One pinion is to serve both the shoulder and the elbow of a robot, carrying up to 64 N m at up to 5,100 rpm from a motor shaft of 32 mm, 58 mm long, with a 10 × 8 mm key and an M8 thread in its end. Measured from the motor's flange, it drives three gears of module 1.5 and 72 teeth, set on a 135 mm circle, whose teeth lie from 145 to 163 mm. Oil must be held back at the shoulder by a lip seal in a 72 mm bore from 20 to 28 mm, and at the elbow by one in a 47 mm bore from 118 to 125 mm, behind a 39 mm hole that the pinion's front end has to pass; the yearly need is 3,000.

The gears' circle settles the teeth: 135 / 1.5 − 72 = 18. They run from 143 to 165 mm, so they overlap the mating teeth by 2 mm at each end. At 64 N m each mesh carries 64 / 0.0135 / 3 = 1,580 N.

The blank is turned from 16MnCr5, hobbed, case hardened all over and ground in the bore, on the flanks and on both seal tracks. Hardening serves teeth and tracks alike. The 35 mm track stands only 14 mm behind the teeth, so the hob and the wheel for the flanks may be no more than 45 mm in diameter, or they cut into it.

Each joint has a track of its own. The shoulder's is 55 mm, round the hub, and leaves over 7 mm of wall outside the keyway. The elbow's is 35 mm: larger than the 30 mm teeth, which pass the lip untouched, yet small enough for the 39 mm hole. Tapers lead both tracks under their lips.

A 9 mm hole runs through to the front for a long M8 screw into the shaft. It opens into the oil, past the lips, so a copper sealing ring under the screw's head shuts it. The thinnest neck, 22 mm outside, sees about 32 MPa in torsion.

CAD program (build123d, mm):

```python
"""Main pinion."""

import math
from collections import namedtuple
from build123d import *

Turned = namedtuple("Turned", "start outside inside tapers", defaults=((), ()))
Taper = namedtuple("Taper", "step side d length")
Gear = namedtuple("Gear", "module teeth start end")
Key = namedtuple("Key", "width height length sunk hub")
Plug = namedtuple("Plug", "d socket tail place")
Motor = namedtuple("Motor", "side length flange spigot circle screw shaft shaft_length rotor stack shoulder seal plugs")


def polar(radius, angle, centre=(0, 0)):
    return (centre[0] + radius * math.cos(math.radians(angle)), centre[1] + radius * math.sin(math.radians(angle)))


def oblong(u0, u1, v0, v1, radius):
    return [(u0, v0, radius), (u1, v0, radius), (u1, v1, radius), (u0, v1, radius)]


DRAFT = 1.5
LEAD = 0.5
BACKLASH = 0.12
CLEAR = {3: 3.4, 4: 4.5, 5: 5.5, 6: 6.6, 8: 9, 10: 11, 12: 13.5, 16: 17.5, 20: 22, 24: 26}
KEY_10 = Key(10, 8, 40, 5, 3.3)
M40_PLUG = Plug(46, 36, 70, -24)
RESOLVER_PLUG = Plug(22, 15, 40, 16)
MAIN_MOTOR = Motor(190, 280, 16, 180, 215, 12, 32, 58, 100, 130, 4, (36, 52, 7), (M40_PLUG, RESOLVER_PLUG))
MAIN_PINION_TEETH = Gear(1.5, 18, 143, 165)
PINION_KEYWAY = (6, 53)
PINION_BORE = ((MAIN_MOTOR.shaft, PINION_KEYWAY[1]), (41, MAIN_MOTOR.shaft_length))
HUB_SEAL, A3_SEAL = (55, 72, 8), (35, 47, 7)
MAIN_PINION = Turned(6, ((HUB_SEAL[0], 63), (27, 116), (A3_SEAL[0], 129), (22, 143), (30, 165)), (*PINION_BORE, (CLEAR[8], 165)),
                     (Taper(0, 1, 51, 4), Taper(2, 1, 32, 3), Taper(4, 1, 25, 2.5)))
SKETCH_PLANE = {"X": Plane.YZ, "Y": Plane.XZ, "Z": Plane.XY}


def point(axis, level, at=(0, 0)):
    xyz = list(at[:2])
    xyz.insert("XYZ".index(axis), level)
    return Vector(*xyz)


def spot(way, level, at=(0, 0)):
    """The plane at a level, whose normal points that way."""
    return Plane(point(way[1], level, at), x_dir=(0, 1, 0) if way[1] == "X" else (1, 0, 0), z_dir=point(way[1], int(way[0] + "1")))


def around(circles):
    """A sketch that runs anticlockwise round circles (u, v, radius) on their common tangents; a negative radius is a hollow."""
    runs = []
    for (u0, v0, r0), (u1, v1, r1) in zip(circles, [*circles[1:], circles[0]]):
        out = math.degrees(math.atan2(v1 - v0, u1 - u0) - math.acos((r0 - r1) / math.hypot(u1 - u0, v1 - v0)))
        runs.append((polar(r0, out, (u0, v0)), polar(r1, out, (u1, v1)), polar(1, out + 90)))
    with BuildSketch() as sketch:
        with BuildLine():
            for (start, end, way), (onward, _, _) in zip(runs, [*runs[1:], runs[0]]):
                Line(start, end)
                if math.dist(end, onward) > 1e-6:
                    TangentArc(end, onward, tangent=way)
        make_face()
    return sketch.sketch


def outline(corners):
    """A sketch through corners (u, v), or (u, v, radius) where they are rounded."""
    if sum(a[0] * b[1] - a[1] * b[0] for a, b in zip(corners, [*corners[1:], corners[0]])) < 0:
        corners = corners[::-1]
    circles = []
    for before, (u, v, *radius), after in zip([corners[-1], *corners], corners, [*corners[1:], corners[0]]):
        into = math.atan2(v - before[1], u - before[0])
        turn = math.remainder(math.atan2(after[1] - v, after[0] - u) - into, math.tau)
        r = math.copysign(sum(radius), turn)
        if abs(turn) > 1e-9:
            circles.append((*polar(r / math.cos(turn / 2), math.degrees(into + turn / 2) + 90, (u, v)), r))
    return around(circles)


def laid(axis, level, sketch):
    return Pos(point(axis, level)) * (SKETCH_PLANE[axis] * (outline(sketch) if isinstance(sketch, (list, tuple)) else sketch))


def pad(axis, start, end, sketch, taper=DRAFT, edge=0):
    """A sketch extruded along an axis, drafted from its start and rounded at its end."""
    way = point(axis, math.copysign(1, end - start))
    with BuildPart() as part:
        extrude(laid(axis, start, sketch), abs(end - start), dir=way)
        if taper:
            draft(part.faces().filter_by(lambda f: abs(f.normal_at().dot(way)) < 0.5), Plane(point(axis, start), z_dir=way), taper)
        if edge:
            fillet(part.faces().sort_by(Axis((0, 0, 0), way))[-1].edges(), edge)
    return part.part


def spun(axis, profile, at=(0, 0)):
    """A profile of corners (radius, level) revolved about an axis."""
    with BuildPart() as part:
        revolve(Plane.XZ * outline(profile), Axis.Z)
    return spot("+" + axis, 0, at) * part.part


def stepped(start, steps, side, chamfer=LEAD):
    """The corners (radius, z) along the outside (side 1) or the inside (-1) of a turned piece, with its edges chamfered."""
    corners, radii = [], [-side * math.inf, *(d / 2 for d, _ in steps), -side * math.inf]
    for k, (d, end) in enumerate(steps):
        r = d / 2
        first, last = (chamfer * (r > 6 and side * (r - other) > 1.5 * chamfer) for other in (radii[k], radii[k + 2]))
        corners += [(r - side * first, start), (r, start + first)][not first:] + [(r, end - last), (r - side * last, end)][not last:]
        start = end
    return corners


def turned(shape):
    inside = shape.inside or ((0, shape.outside[-1][1]),)
    return spun("Z", stepped(shape.start, shape.outside, 1) + stepped(shape.start, inside, -1)[::-1])


def step_of(shape, step, inside=False):
    """The diameter, start and end of one step of a turned piece."""
    steps = shape.inside if inside else shape.outside
    return steps[step][0], steps[step - 1][1] if step else shape.start, steps[step][1]


def cut_tapers(shape):
    for taper in shape.tapers:
        d, *ends = step_of(shape, taper.step)
        z, rise = ends[taper.side > 0], (d - taper.d) / 2
        add(spun("Z", [(taper.d / 2, z), (d / 2 + 0.1 * rise, z), (d / 2 + 0.1 * rise, z - 1.1 * taper.side * taper.length)]), mode=Mode.SUBTRACT)


def tube(outer, inner, start, end):
    return spun("Z", [(inner / 2, start), (outer / 2, start), (outer / 2, end), (inner / 2, end)])


def tooth_flank(module, teeth, addendum=1):
    """(radius, degrees from the middle of the gap) at the root and at five points up a 20 degree involute flank."""
    pitch = module * teeth / 2
    base, root = pitch * math.cos(math.radians(20)), pitch - 1.25 * module

    def half_gap(r):
        roll = math.acos(min(base / r, 1))
        return math.degrees((math.pi * module / 2 + BACKLASH) / (2 * pitch) + math.tan(roll) - roll - math.tan(math.radians(20)) + math.radians(20))

    heel = root + 0.3 * module
    radii = [heel + (pitch + addendum * module - heel) * k / 4 for k in range(5)]
    return [(root, half_gap(heel) - math.degrees(0.28 * module / root)), *[(r, half_gap(r)) for r in radii]]


def gap_edges(flank, turn=0):
    low, high = ([polar(r, turn + side * a) for r, a in flank] for side in (-1, 1))
    return [Edge.make_line(low[0], high[0]), *[edge for p in (low, high) for edge in (Edge.make_line(*p[:2]), Edge.make_three_point_arc(*p[1:4]), Edge.make_three_point_arc(*p[3:]))]]


def cut_teeth(gear):
    """Turns the rim of the blank that is being built into teeth."""
    flank, step = tooth_flank(gear.module, gear.teeth), 360 / gear.teeth
    (root, _), (tip, open_by) = flank[0], flank[-1]
    lands = [Edge.make_three_point_arc(*[polar(tip, k * step + side * (step / 2 - open_by)) for side in (-1, 0, 1)]) for k in range(gear.teeth)]
    rim = Face(Wire([edge for k, land in enumerate(lands) for edge in (land, *gap_edges(flank, (k + 0.5) * step))]), [Wire.make_circle(root - 0.2)])
    add(tube(2 * tip + 2, 2 * root - 0.2, gear.start, gear.end), mode=Mode.SUBTRACT)
    add(Solid.extrude(Pos(0, 0, gear.start) * rim, (0, 0, gear.end - gear.start)))


def keyway_reach(key, d):
    return d / 2 + key.hub


def cut_keyway(key, d, start, end):
    add(pad("Z", start, end, oblong(0, keyway_reach(key, d), -key.width / 2, key.width / 2, 0), 0), mode=Mode.SUBTRACT)


with BuildPart() as part:
    add(turned(MAIN_PINION))
    cut_keyway(KEY_10, MAIN_MOTOR.shaft, *PINION_KEYWAY)
    cut_teeth(MAIN_PINION_TEETH)
    cut_tapers(MAIN_PINION)

result = part.part
```
